Inside the gearbox of an unmanned helicopter, the drive turns a right angle at equal speed. Two identical bevel gears do this, and you are designing that gear.

Take the crossing point of the two shafts as datum and measure along the gear's own shaft.
- Shaft: 17.01 mm across under the gear, held at 24.2 mm by a 22 mm shoulder on one shaft and a 22 mm end washer on the other.
- Behind the gear: a bearing's inner ring at 40 mm, with a 0.5 mm shim before it for setting the mesh.
- Torque: two keys 5 mm wide, opposite each other, standing 2 mm out of the shaft.
- Room: the case's walls are 36 mm from the shaft's axis. On the shaft with the shoulder, a bearing block stands behind the gear from 37.7 mm on, with a 34 mm hole round the shaft.

The gear runs at 3,000 rpm and carries 48 N m at full power, in warm splash oil. It must be replaceable singly, without its partner. 80 a year.

Equal speed at a right angle gives a 45° pitch cone. With 22 teeth of module 3 the pitch diameter is 66 mm and the tips reach 34.7 mm radius, 1.3 mm inside the wall.

The face is 15 mm, about a third of the 46.7 mm cone length; further in, the teeth get too small to carry much. At the mean radius of 27.7 mm the teeth take 48 / 0.0277 = 1.7 kN, a contact stress of roughly 0.8 GPa. That calls for a hard surface on a tough core, so the gear is 16MnCr5, case-hardened.

The blank is turned and the straight stub teeth are milled, each 0.12 mm thinner than half the pitch, which gives the pair 0.24 mm of backlash at the heel. After hardening, the 17 mm bore, the back and the flat front face are ground, because they locate the gear: on one shaft the front sits on the shoulder, on the other the back sits on the shim. The back stands at 39.5 mm, which leaves the shim its place. Two keyways 2.3 mm deep clear the keys' tops by 0.3 mm, and the 30 mm hub keeps 4.2 mm of steel over them. It has 2 mm of air all round in the bearing block's hole, and the wider body ends at 36.4 mm, 1.3 mm before the block.

CAD program (build123d, mm):

```python
"""Mitre gear. The origin is the shafts' crossing point; the gear lies below it, so the brief's distances along the shaft are negative z."""

import math
from collections import namedtuple
from functools import cache
from build123d import *

SHIM_T = 0.5
B6203 = (17, 40, 12)
MODULE, ADDENDUM, DEDENDUM, PRESSURE, BACKLASH = 3, 0.8, 1.1, 20, 0.12
MITRE_TEETH = 22
MITRE_FACE = 15
MITRE_BACK = 40
KEY_W = 5
KEY_HUB = 2.3
UP = (Align.CENTER, Align.CENTER, Align.MIN)


def sin(degrees):
    return math.sin(math.radians(degrees))


def cos(degrees):
    return math.cos(math.radians(degrees))


def tan(degrees):
    return math.tan(math.radians(degrees))


def polar(r, angle, z=0.0):
    return Vector(r * cos(angle), r * sin(angle), z)


def drill(holes):
    """Cuts holes into the part that is being built: the thread or reamed length, the pilot and its point."""
    for h in holes:
        with Locations(Plane(h.at, z_dir=h.along)):
            Cylinder(h.d / 2, h.depth, align=UP, mode=Mode.SUBTRACT)
            if h.kind != "drill":
                Cylinder(h.pilot / 2, h.pilot_depth, align=UP, mode=Mode.SUBTRACT)
                with Locations((0, 0, h.pilot_depth)):
                    Cone(h.pilot / 2, 0, 0.3 * h.pilot, align=UP, mode=Mode.SUBTRACT)


def block(x, y, z, mode=Mode.ADD):
    """A box between those pairs of coordinates, in the part that is being built."""
    with Locations(tuple(sum(v) / 2 for v in (x, y, z))):
        Box(*(abs(b - a) for a, b in (x, y, z)), mode=mode)


def stepped(start, *steps, edge=0.5, bore=False):
    """Radii and heights of a shaft or bore, from steps of (diameter, end), with a lead-in chamfer on each edge that stands out."""
    into, points = (1 if bore else -1), []
    for k, (d, end) in enumerate(steps):
        first, last = (i in (-1, len(steps)) or (steps[i][0] - d) * into > 3 * edge for i in (k - 1, k + 1))
        points += [(d / 2 + into * edge, start), (d / 2, start + edge)] if first else [(d / 2, start)]
        points += [(d / 2, end - edge), (d / 2 + into * edge, end)] if last else [(d / 2, end)]
        start = end
    return points


def outline(points, plane=Plane.XY, r=0):
    """A sketch through corners, all rounded by r."""
    with BuildSketch(plane) as sketch:
        with BuildLine():
            Polyline(*points, close=True)
        make_face()
        if r:
            fillet(sketch.vertices(), r)
    return sketch.sketch


def half_section(outside, inside=None):
    inside = inside or [(0, outside[0][1]), (0, outside[-1][1])]
    return outline(outside + [p for p in inside[::-1] if p not in outside], Plane.XZ)


TWO_KEYS = (0, 180)
Bevel = namedtuple("Bevel", "teeth cone face bore hub back rim first root keys windows", defaults=[()])
MITRE = Bevel(MITRE_TEETH, 45, MITRE_FACE, B6203[0], 30, MITRE_BACK - SHIM_T, 1.5, 0, (0.45, 1), TWO_KEYS)


def cone_point(gear, height, toe=False):
    """Radius and z of the point so far above the pitch cone at the heel, or of its image at the toe."""
    length = MODULE * gear.teeth / 2 / sin(gear.cone)
    share = 1 - toe * gear.face / length
    return share * (length * sin(gear.cone) + height * cos(gear.cone)), share * (height * sin(gear.cone) - length * cos(gear.cone))


def gear_front(gear):
    return -cone_point(gear, -DEDENDUM * MODULE - 0.5, True)[1]


def gear_blank(gear):
    """Outside and inside of the turned blank."""
    tip, toe, rim = cone_point(gear, ADDENDUM * MODULE), cone_point(gear, ADDENDUM * MODULE, True), cone_point(gear, -DEDENDUM * MODULE - gear.rim)
    outside = [(gear.hub / 2 - 0.5, -gear.back), (gear.hub / 2, 0.5 - gear.back), (gear.hub / 2, rim[1]), rim, tip, toe]
    return outside, [*stepped(-gear.back, (gear.bore, -gear_front(gear)), bore=True), cone_point(gear, -DEDENDUM * MODULE - 0.5, True), toe]


def gear_flank(gear):
    """Points of one involute flank at the heel, from the root to past the tip, for a gap that lies toward +x."""
    pitch = MODULE * gear.teeth / 2 / cos(gear.cone)
    base, root, tip = pitch * cos(PRESSURE), pitch - DEDENDUM * MODULE, pitch + ADDENDUM * MODULE + 0.6
    points = []
    for k in range(7):
        r = root + (tip - root) * k / 6
        roll = math.acos(min(base / r, 1))
        half = ((math.pi * MODULE / 2 + BACKLASH) / 2 / pitch - tan(PRESSURE) + math.radians(PRESSURE) + math.tan(roll) - roll) * max(base / r, 1)
        half *= dict(enumerate(gear.root)).get(k, 1)
        radius, z = cone_point(gear, r - pitch)
        points.append(polar(radius, math.degrees(half) / cos(gear.cone), z))
    return points


def gap_section(gear, distance):
    """The gap between two teeth, square to the pitch line, so far from the apex."""
    flank = [p * (distance / p.dot(Vector(sin(gear.cone), 0, -cos(gear.cone)))) for p in gear_flank(gear)]
    other = [Vector(p.X, -p.Y, p.Z) for p in flank]
    return Face(Wire([Edge.make_spline(flank), Edge.make_line(flank[-1], other[-1]), Edge.make_spline(other), Edge.make_line(other[0], flank[0])]))


def bevel_gear(gear):
    length = MODULE * gear.teeth / 2 / sin(gear.cone)
    with BuildPart() as gap:
        loft([gap_section(gear, length - gear.face - 0.3), gap_section(gear, length + 0.5)], ruled=True)
    with BuildPart() as wheel:
        revolve(half_section(*gear_blank(gear)), Axis.Z)
        with PolarLocations(0, gear.teeth, 360 / gear.teeth * gear.first):
            add(gap.part, mode=Mode.SUBTRACT)
        for turn in gear.keys:
            block((0, cos(turn) * (gear.bore / 2 + KEY_HUB)), (-KEY_W / 2, KEY_W / 2), (-gear.back, 0), Mode.SUBTRACT)
        drill(gear.windows)
    return wheel.part


@cache
def make_mitre_gear():
    return bevel_gear(MITRE)


result = make_mitre_gear()
```
